Oil and fuel tanks on a pump robot need a screwed port for each filler cap, filter, sensor and pick-up, 240 ports a year in all. Every fitting has an M60 x 2 thread 16 mm long and seals under an 80 mm flange, and the largest insert that must pass through is 56 mm across. Taking the mounting face as datum, the port sits in a 66.4 mm hole in stainless sheet of 3 or 4 mm, or on the end of a stainless pipe of 73 mm outside and 67 mm inside; it must stay leak-tight against hot oil and diesel, and dirt lying round it must not fall in when it is opened.

Sheet of 3 mm can't hold an M60 thread, so the thread gets a body of its own, welded on. It is turned from bar in 304, the same steel as the tank, which needs no paint inside.

One shape serves both seats. A spigot of 66 mm, 3 mm long, centres in the sheet's 66.4 mm hole and equally in the pipe's 67 mm bore. The 74 mm body then rests on the sheet, or on the pipe's end with half a millimetre over its edge for the weld.

The body leaves 7 mm of wall outside the thread. The thread's core is about 57.8 mm, so the 56 mm insert passes. The neck stands 40 mm high: the fitting uses the top 16 mm, which keeps the working thread 24 mm away from the weld's heat and lifts the opening above dirt on the tank. A 1 mm chamfer breaks the outer top edge.

The part in FreeCAD (millimetres):

```python
"""Tank neck."""

import FreeCAD as App
import Part
from FreeCAD import Vector

TANK_T = 3


def turned(outside, inside):
    """Turned piece from the (r, z) rows of its half section, with z rising."""
    rows = outside + inside[::-1]
    points = [Vector(r, 0, z) for r, z in rows]
    profile = Part.Face(Part.makePolygon(points + points[:1]))
    return profile.revolve(Vector(0, 0, 0), Vector(0, 0, 1), 360)


def neck_rows(z0, z1):  # M60 x 2
    return [(33, z0), (33, 0), (37, 0), (37, z1 - 1), (36, z1)], [(30, z0), (30, z1)]


NECK = neck_rows(-TANK_T, 40)

result = turned(*NECK)
Part.show(result)
```
